A scissor arm's end slides along a slot in a printed wall, and this small part is its running face. Measure from the end of the arm's boss, outwards.

- The slot's greased lips lie from 0.3 to 1.3 mm and leave an opening 6.2 mm high. The part should run on their full width.
- An ST3.9 countersunk tapping screw clamps it to the boss. The head is 7.5 mm across, 2.3 mm high and has an 80° cone. Its outer face must stand at 3.0 mm, since an outer lip begins at 3.3 mm.
- The boss is printed plastic, 7 mm across, and must not be wedged open by the head.
- Load across the slot: about 15 N at worst.
- Travel 35 mm, 2,000 strokes, indoors.
- Needed: four a year.

The screw head's cone would split a plastic seat, so metal has to take the wedge. I turn the sleeve from 303 stainless bar, which cuts easily and stays smooth against the greased lips. Facing, drilling, countersinking and parting off take one set-up.

An outside diameter of 5.9 mm leaves 0.3 mm of play in the slot. The length of 1.57 mm covers the lip with about 0.3 mm over at each side, and it also sets the head's face at 3.0 mm.

The 4.1 mm bore clears the screw's thread. The countersink is 82°, a stock angle, and opens to 5.4 mm. Because the head's cone is 80°, it bears at the inner edge of the seat, where the sleeve's wall is 0.9 mm thick, and not at the mouth, where only 0.25 mm is left.

CAD program (build123d, mm):

```python
"""Slider sleeve. The slider's running face; the screw's head seats in it and centres it."""

import math
from build123d import *

DEPTH = 75
WALL = 4
LIP_T = 1
RUNNING_GAP = 0.3
SLEEVE_D = 5.9  # 0.3 of play in the track
SLEEVE_BORE = 4.1  # clears the screw's thread
SEAT_D = 5.4  # countersink under the screw's head
SEAT_ANGLE = 82  # of the stock countersink; the head bears at its inner edge, where the sleeve is thickest
ST_D = 3.9
ST_HEAD_H = 2.3
ST_HEAD_ANGLE = 80
INSIDE_Y = DEPTH / 2 - WALL
HEAD_Y = DEPTH / 2 - LIP_T - RUNNING_GAP  # face of the slider screws
ST_FLARE = 2 * math.tan(math.radians(ST_HEAD_ANGLE / 2))  # growth of the head's diameter along its axis
SLEEVE_Y = INSIDE_Y - RUNNING_GAP  # end of the inner links' bosses, which the walls guide
SEAT_DEPTH = (SEAT_D - SLEEVE_BORE) / 2 / math.tan(math.radians(SEAT_ANGLE / 2))
SLEEVE_L = HEAD_Y - ST_HEAD_H + (SLEEVE_BORE - ST_D) / ST_FLARE + SEAT_DEPTH - SLEEVE_Y
ON_BED = (Align.CENTER, Align.CENTER, Align.MIN)

with BuildPart() as sleeve:
    Cylinder(SLEEVE_D / 2, SLEEVE_L, align=ON_BED)
    with Locations((0, 0, SLEEVE_L)):
        CounterSinkHole(SLEEVE_BORE / 2, SEAT_D / 2, counter_sink_angle=SEAT_ANGLE)

result = sleeve.part
```
